Each pole of our fuse switch needs a cover that an electrician removes by hand, without tools, to change the fuse. Datum: middle of the housing's front face; x right, y up, z forward.

- Fuse: 28.6 mm across, 117.5 mm long, axis at z = 18, screws at y = ±46.
- Next covers: 35 mm away, with a 0.7 mm partition between.
- Housing: at each end a nose 5 mm wide, z −5 to −2, standing from |y| 61.9 to 63.1.
- Lock: in ON a slider 3 mm thick, at z −12.5 to −9.5 and y −38.8 to −45.2, moves from x = −12.2 to −17.2, across a recess of the housing at x −17.5 to −12.7 and y −42.1 to −50.7, 17.5 mm deep, and must hold the cover shut.
- Window: a clear pane, 24 × 34 × 1.5 mm, in the middle. At its upper and lower edges a snap arm 8 mm wide reaches back at |y| 15.8 to 17; its barb stands out 0.55 mm and catches at z = 36.4.

A test probe must reach both fuse screws with the cover on, but fingers must not. The fuse's heat has to get out. In front, 58 mm are free. Volume: 80,000 a year.

The cover must come off by hand in OFF, stay locked in ON and shield live parts. Moulded PC V0 is tough enough for a latch that bends at every fuse change. Walls of 1.6 mm leave about 1 mm of air on each side of the fuse within the 35 mm pitch.

At the top a short, stiff lug hangs on the housing's nose. At the bottom two slits free a tab 23 mm long, with a lip for a finger. To pass the nose it lifts 1.0 mm at 13.1 mm from its root: a strain of 3 × 1.6 × 1.0 / (2 × 13.1²) = 1.4%.

Beside the tab a hook 3.7 mm thick reaches back into the housing. The slider enters its notch and blocks the cover.

Five slots in each end wall, 2.6 mm wide, let warm air through. The 5.5 mm probe holes are too small for a finger, and each has a 1.2 mm bar across it. The pane lies in a recess and catches on two inner ribs.

The model, in CadQuery:

```python
"""Fuse cover. Hangs on a stiff lug at its upper end and swings out at the lower one, which has the latch and the interlock hook."""

import cadquery as cq

PITCH = 35
AXIS = 37  # FACE and NOSE_X count from an axis 37 off the switch's mounting plate, SLIDER_Z from the plate itself
DRAFT = 0.5
FACE = 35
NOSE_X = 30
NOSE_W = 5
COVER_W, COVER_H, COVER_D, COVER_WALL, COVER_FRONT = 34.4, 127.6, 43, 1.6, 1.8
PANEL_Y, PANEL_H, GROOVE_Y, PROBE_Y, PROBE_D = 28, 1, 36.5, 47.5, 5.5
PANE_W = 24
PANE_H = 34
PANE_T = 1.5
PANE_CATCH = 36.5
TAB_W = 14
TAB_L = 15
TAB_ROOT = 8
LUG_L = 8
HOOK_L, HOOK_T, HOOK_Y = 17, 4.4, (42.6, 50.2)
SLIDER_Z = 59.5
SLIDER_T = 3
SLIDER_Y = (38.8, 42.2, 45.2)


def block(x0, x1, y0, y1, z0, z1):
    return (
        cq.Workplane("XY")
        .box(abs(x1 - x0), abs(y1 - y0), abs(z1 - z0))
        .translate(((x0 + x1) / 2, (y0 + y1) / 2, (z0 + z1) / 2))
    )


def mirrored(*corners):
    """The corners of a right half, followed by those of the left."""
    return [*corners, *[(-x, y) for x, y in reversed(corners)]]


def cover_room():
    return (
        cq.Workplane("XY", origin=(0, 0, -HOOK_L))
        .rect(COVER_W - 2 * COVER_WALL, COVER_H - 2 * COVER_WALL)
        .extrude(COVER_D - COVER_FRONT + HOOK_L, taper=DRAFT)
        .edges("not <Z")
        .fillet(COVER_WALL / 2)
    )


top, ceiling = COVER_D + PANEL_H, COVER_D - COVER_FRONT

cover = (
    cq.Workplane("XY", origin=(0, 0, -HOOK_L))
    .placeSketch(cq.Sketch().rect(COVER_W, COVER_H).vertices().fillet(1.4))
    .extrude(top + HOOK_L, taper=DRAFT)
)

# raised middle, grooves and rounded ends of the front
front = (
    cq.Workplane("YZ")
    .polyline(mirrored(
        (COVER_H / 2 + 1, -HOOK_L),
        (COVER_H / 2 + 1, COVER_D - 2.5),
        (COVER_H / 2 - 1.5, COVER_D),
        (GROOVE_Y + 0.5, COVER_D),
        (GROOVE_Y + 0.3, COVER_D - 0.5),
        (GROOVE_Y - 0.3, COVER_D - 0.5),
        (GROOVE_Y - 0.5, COVER_D),
        (PANEL_Y + 0.6, COVER_D),
        (PANEL_Y, top),
    ))
    .close()
    .extrude(PITCH, both=True)
    .edges("|X")
    .filter(lambda e: abs(abs(e.Center().y) - (COVER_H / 2 - 1.5)) < 0.1)
    .fillet(2)
)
cover = cover.intersect(front).cut(cover_room())

# catch windows and vents
cover = cover.cut(block(
    -NOSE_W / 2 - 0.15, NOSE_W / 2 + 0.15, -COVER_H, COVER_H, NOSE_X - FACE - 0.1, NOSE_X - FACE + 3.2
))
vents = (
    cq.Workplane("XZ")
    .pushPoints([(x, 28) for x in (-12, -6, 0, 6, 12)])
    .slot2D(22, 2.6, 90)
    .extrude(COVER_H, both=True)
)
cover = cover.cut(vents)

# rib that backs the interlock hook
hook_rib = (
    cq.Workplane("YX", origin=(0, 0, ceiling))
    .center(-(HOOK_Y[0] + HOOK_Y[1]) / 2, (0.7 + HOOK_T - COVER_W) / 2)
    .rect(HOOK_Y[1] - HOOK_Y[0], HOOK_T - 0.7)
    .extrude(ceiling + HOOK_L, taper=DRAFT)
)
cover = cover.union(hook_rib)

# behind the rim only the lug, the tab and the interlock hook remain
behind = (
    block(-PITCH, PITCH, -COVER_H, COVER_H, -HOOK_L, 0)
    .cut(block(-TAB_W / 2, TAB_W / 2, -COVER_H, COVER_H, -HOOK_L, 0))
    .cut(block(0.2 - COVER_W / 2, -TAB_W / 2 - 2, -HOOK_Y[0], -HOOK_Y[1], -HOOK_L, 0))
)
cover = (
    cover.cut(behind)
    .cut(block(-TAB_W, TAB_W, 0, COVER_H, -LUG_L, -HOOK_L))
    .cut(block(-TAB_W / 2, TAB_W / 2, 0, -COVER_H, -TAB_L, -HOOK_L))
)

# lip for a finger
cover = cover.union(block(
    -TAB_W / 2, TAB_W / 2, 1 - COVER_H / 2, -2.5 - COVER_H / 2, -TAB_L, COVER_WALL - TAB_L
))
notch = SLIDER_Z - AXIS - FACE
cover = cover.cut(block(
    -PITCH, -TAB_W / 2, -SLIDER_Y[0], -SLIDER_Y[2] - 0.4, notch - 0.3, notch + SLIDER_T + 0.5
))
for s in (1, -1):  # slits that let the tab bend
    cover = cover.cut(block(s * TAB_W / 2, s * (TAB_W / 2 + 1.5), 3 - COVER_H / 2, -COVER_H, 0, TAB_ROOT))

# ribs that the window catches on
catches = (
    cq.Workplane("YX", origin=(0, 0, ceiling))
    .pushPoints([(-(PANE_H + 1.5) / 2, 0), ((PANE_H + 1.5) / 2, 0)])
    .rect(1.3, 12)
    .extrude(ceiling - PANE_CATCH, taper=DRAFT)
)
cover = cover.union(catches)

pane = (
    cq.Workplane("XY", origin=(0, 0, top - PANE_T))
    .rect(PANE_W + 0.2, PANE_H + 0.2)
    .extrude(PANE_T)
    .edges("|Z")
    .fillet(1.1)
)
opening = (
    cq.Workplane("XY", origin=(0, 0, ceiling))
    .rect(PANE_W - 2, PANE_H + 0.2)
    .extrude(top - ceiling)
)

# guarded probe holes
probes = (
    cq.Workplane("XY", origin=(0, 0, ceiling))
    .pushPoints([(0, -PROBE_Y), (0, PROBE_Y)])
    .circle(PROBE_D / 2)
    .extrude(top - ceiling)
    .cut(block(-0.6, 0.6, -COVER_H, COVER_H, ceiling, top))
)
cover = cover.cut(pane).cut(opening).cut(probes)

result = cover
```
